Ground plate of a screw-driven lift. Datum: screw axis, y to the rear, millimetres.

Below, the base takes six M10 bolts at x ±135, y −280, 50 and 290. On top stand:
- the screw's bearing unit: four M6 on a 62 circle at 45°; its 28 mm sleeve reaches down into the plate, and the screw passes through
- the rail frame, 11.5 thick at its foot: four M10 × 25 screws at x ±78, y 168 and 302, and two 8 mm dowels at x ±78, y 235
- the motor's sliding plate: four M8 at x ±58, y −235 and −163; the shaft at y −199 carries a pulley below
- two rubber stops, M6, at x ±140, y 100.

Below hang a brake, M6 at x ±16, y −50, and a cover, M6 at x 0, y −270 and 56. The belt is handled and gauged from above.

Bearing and frame must share one plane. Loads: 1,400 N down the screw, 1,100 N m tipping the frame. Yearly need: 120.

One plane for bearing and frame means one piece, machined after all heat is done. So nothing is welded to this plate. It is laser-cut from S235, gripped by its edges, faced, and then drilled, tapped and reamed. Screws through its bolt holes can't hold it for facing, since their heads would stand in the cutter's way.

It measures 320 × 630 mm and is 15 mm thick. The frame's M10 screws engage 25 − 11.5 = 13.5 mm of that. Their rows are 134 mm apart, so tipping pulls each screw with 1,100 / 0.134 / 2 = 4.1 kN.

A window 90 mm wide, from y −245 to −66, passes the motor's pulley and gives a hand access to the belt. It stops 49 mm short of the 34 mm hole for the bearing's sleeve, which leaves metal for the bearing's screws and the brake's two holes. A second opening of 116 × 130 mm lies at the rear.

Brake and cover have plain 6.6 mm holes, since their screws come from above.

The part in CadQuery (millimetres):

```python
"""Sole plate. Faced flat, and welded to nothing: the screw's bearing and the rails' frame stand on one plane."""

import cadquery as cq

CLEAR = {2.5: 2.9, 3: 3.4, 4: 4.5, 5: 5.5, 6: 6.6, 8: 9, 10: 11, 12: 13.5, 16: 16.5}
LIFT_BOLT_X = 135
LIFT_BOLT_Y = (-280, 50, 290)
PAN_POSTS = [(0, -270), (0, 56)]
LIFT_T = 15
SOLE_W, SOLE_Y0, SOLE_Y1 = 320, -310, 320
BUFFER_X = 140
BUFFER_Y = 100
FRAME_X = 78
FRAME_SCREW_Y = (168, 302)
FRAME_PIN = 8
BRAKE_HOLES = [(x, -50) for x in (-16, 16)]
SUPPORT_PCD = 62
SERVO_SLOTS = [(x, y) for x in (-58, 58) for y in (-235, -163)]
WINDOW = (90, -245, -66)  # width and ends of the opening through which the belt is changed; its middle lies open, to gauge the tension


def rounded(width, y0, y1, r):
    """A block as thick as the plate, from y0 to y1, with rounded corners."""
    return (
        cq.Workplane("XY", origin=(0, (y0 + y1) / 2, 0))
        .rect(width, y1 - y0)
        .extrude(LIFT_T)
        .edges("|Z")
        .fillet(r)
    )


BUFFERS = [(x * BUFFER_X, BUFFER_Y) for x in (-1, 1)]
FRAME_SCREWS, FRAME_PINS = [(x * FRAME_X, y) for x in (-1, 1) for y in FRAME_SCREW_Y], [(x * FRAME_X, sum(FRAME_SCREW_Y) / 2) for x in (-1, 1)]

plate = (
    rounded(SOLE_W, SOLE_Y0, SOLE_Y1, 15)
    .cut(rounded(116, 160, 290, 20))
    .cut(rounded(*WINDOW, 15))
)

result = (
    plate.faces(">Z").workplane(origin=(0, 0, LIFT_T))
    .pushPoints([(0, 0)]).hole(34)
    .pushPoints([(x * LIFT_BOLT_X, y) for x in (-1, 1) for y in LIFT_BOLT_Y]).hole(CLEAR[10])
    .polarArray(SUPPORT_PCD / 2, 45, 360, 4).hole(6)
    .pushPoints(BUFFERS).hole(6)
    .pushPoints(SERVO_SLOTS).hole(8)
    .pushPoints(FRAME_SCREWS).hole(10)
    .pushPoints(FRAME_PINS).hole(FRAME_PIN)
    .pushPoints(BRAKE_HOLES + PAN_POSTS).hole(CLEAR[6])
)
```
